Paint is sucked out of the spray gun's cup through a tube, which I'd like you to design. It screws into an M10 x 1 thread, 9.5 mm deep, whose lower face is on the cup's axis and 128 mm above the cup's floor. At its lower end it carries a strainer with an M10 x 1 thread 10 mm deep; the strainer is 13 mm across and reaches 4 mm beyond the tube's end.

Inside, the cup is 105 mm wide, but its mouth is only 80, and the cup is lowered straight off over tube and strainer. Painters mostly tip the gun forward, so the last paint gathers at the front. The strainer should come within 5 mm of the floor without touching it. Heavy paint, thinner, no load. 20,000 a year.

The last paint lies at the front, so the tube has to reach forward, yet tube and strainer must pass an 80 mm mouth. One bend does it. The tube drops 54.5 mm straight, turns 28 degrees and runs on for 55 mm, which puts its end 32 mm ahead of the axis. The strainer's outer edge is then at 39 mm, about 1 mm inside the mouth's 40.

With 8 mm of the upper thread screwed in, the strainer's lowest edge hangs 3 mm above the floor.

The material is 10 x 7 mm tube in aluminium 3003-H14, which bends well, stands paint and thinner and is light. The 7 mm bore suits heavy paint, and the 1.5 mm wall still leaves nearly 0.9 mm under an M10 x 1 thread. The bend radius is 50 mm, five diameters, so the wall doesn't flatten. The tube is cut, threaded at both ends while straight, and then bent.

CAD program (FreeCAD, mm):

```python
"""Pickup tube.

The origin is the middle of the tube's upper end, on the cup's axis and 136 mm above the cup's floor; z points up, x forward.
"""

import math

import FreeCAD as App
import Part
from FreeCAD import Vector

TUBE_D = 10
TUBE_WALL = 1.5
TUBE_DROP = 54.5
TUBE_BEND_R = 50
TUBE_BEND = 28
TUBE_END = 55


def pickup_path():
    bend = math.radians(TUBE_BEND)
    top = Vector(0, 0, 0)
    bend_start = Vector(0, 0, -TUBE_DROP)
    bend_middle = Vector(
        TUBE_BEND_R * (1 - math.cos(bend / 2)),
        0,
        -TUBE_DROP - TUBE_BEND_R * math.sin(bend / 2),
    )
    bend_end = Vector(
        TUBE_BEND_R * (1 - math.cos(bend)),
        0,
        -TUBE_DROP - TUBE_BEND_R * math.sin(bend),
    )
    tip = bend_end + Vector(TUBE_END * math.sin(bend), 0, -TUBE_END * math.cos(bend))
    return Part.Wire(
        [
            Part.LineSegment(top, bend_start).toShape(),
            Part.Arc(bend_start, bend_middle, bend_end).toShape(),
            Part.LineSegment(bend_end, tip).toShape(),
        ]
    )


def sweep_circle(path, diameter):
    profile = Part.Wire([Part.makeCircle(diameter / 2)])
    return path.makePipeShell([profile], True, False)


path = pickup_path()
outer = TUBE_D
inner = TUBE_D - 2 * TUBE_WALL

result = sweep_circle(path, outer).cut(sweep_circle(path, inner))
Part.show(result)
```
